A gear motor of 60 rpm and 0.2 N m has to move an instrument's drawer by 150 mm within 3 s, up to 100 strokes a day, and push a caught hand with no more than 50 N. The pinion for it, 800 a year, meshes with an acetal rack of module 1 and 20° pressure angle, whose pitch line is 11.2 mm above the shaft's axis and whose teeth span 8.5 to 16.5 mm from the motor's mounting face. The shaft is 4 mm thick and 12 mm long from that face, with a flat 0.5 mm deep from 3.2 mm on; screw heads beside it reach 3.9 mm, and the foot of the motor's bracket lies 14 mm below the axis.

With 22 teeth of module 1 the pitch radius is 11 mm, which leaves 0.2 mm of play to the rack's pitch line. One turn moves the drawer 69 mm, so 150 mm takes 2.2 s at 60 rpm. The push is 0.2 / 0.011 = 18 N at rated torque. A caught hand stalls the motor, though, and a stalled gear motor can give several times its rated torque. The limit of 50 N is reached at 50 x 0.011 = 0.55 N m, so the pinion alone doesn't keep the hand safe: the motor's driver must limit the current so that the stalled torque stays below that.

I turn the blank from free-cutting brass, which runs well against acetal, and hob the teeth. They are 6 mm wide and sit in the middle of the 8 mm rack, so 1 mm of sideways error on either side does no harm. The load is small even if the motor stalls at the limit of 50 N: 50 / (6 x 1 x 0.33) = 25 MPa at the tooth root.

The hub is on the motor's side, where the shaft is. It starts 4.5 mm from the motor's face, clear of the screw heads, and is 5 mm long. Its diameter of 11 mm is well inside the teeth's root circle of 19.5 mm, so the hob can run out over it. It also leaves 3.5 mm of wall for an M3 set screw, which bears on the shaft's flat.

The model, in FreeCAD:

```python
"""Pinion. The shaft's axis is z; z = 0 is the hub's end, 4.5 mm from the motor's mounting face, and z points away from the motor."""

import math
import FreeCAD as App
import Part
from FreeCAD import Vector

MODULE = 1
TEETH = 22
GEAR_W = 6
HUB_D = 11
HUB_L = 5
SHAFT_D = 4

r = MODULE * TEETH / 2
base, tip, root = r * math.cos(math.radians(20)), r + MODULE, r - 1.25 * MODULE
involute = lambda radius: math.tan(math.acos(base / radius)) - math.acos(base / radius)
angle = lambda radius: math.pi / 2 / TEETH + involute(r) - involute(max(radius, base))
polar = lambda radius, a: Vector(radius * math.cos(a), radius * math.sin(a), HUB_L)
at = lambda radius, s: polar(radius, s * angle(radius))

flanks = []
for s in (-1, 1):
    curve = Part.BSplineCurve()
    curve.interpolate([at(base + (tip - base) * k / 4, s) for k in range(5)])
    flanks.append(curve.toShape())

# One tooth and the root arc that leads to the next one
pitch = 2 * math.pi / TEETH
tooth = [
    Part.LineSegment(at(root, -1), at(base, -1)).toShape(),
    flanks[0],
    Part.Arc(at(tip, -1), polar(tip, 0), at(tip, 1)).toShape(),
    flanks[1],
    Part.LineSegment(at(base, 1), at(root, 1)).toShape(),
    Part.Arc(at(root, 1), polar(root, pitch / 2), polar(root, pitch - angle(root))).toShape(),
]
outline = [
    edge.rotated(Vector(0, 0, 0), Vector(0, 0, 1), 360 * i / TEETH)
    for i in range(TEETH)
    for edge in tooth
]
gear = Part.Face(Part.Wire(outline)).extrude(Vector(0, 0, GEAR_W))

pinion = gear.fuse(Part.makeCylinder(HUB_D / 2, HUB_L)).removeSplitter()
pinion = pinion.cut(Part.makeCylinder(SHAFT_D / 2, HUB_L + GEAR_W))
pinion = pinion.cut(Part.makeCylinder(1.5, HUB_D, Vector(0, 0, HUB_L / 2), Vector(-1, 0, 0)))

result = pinion
Part.show(result)
```
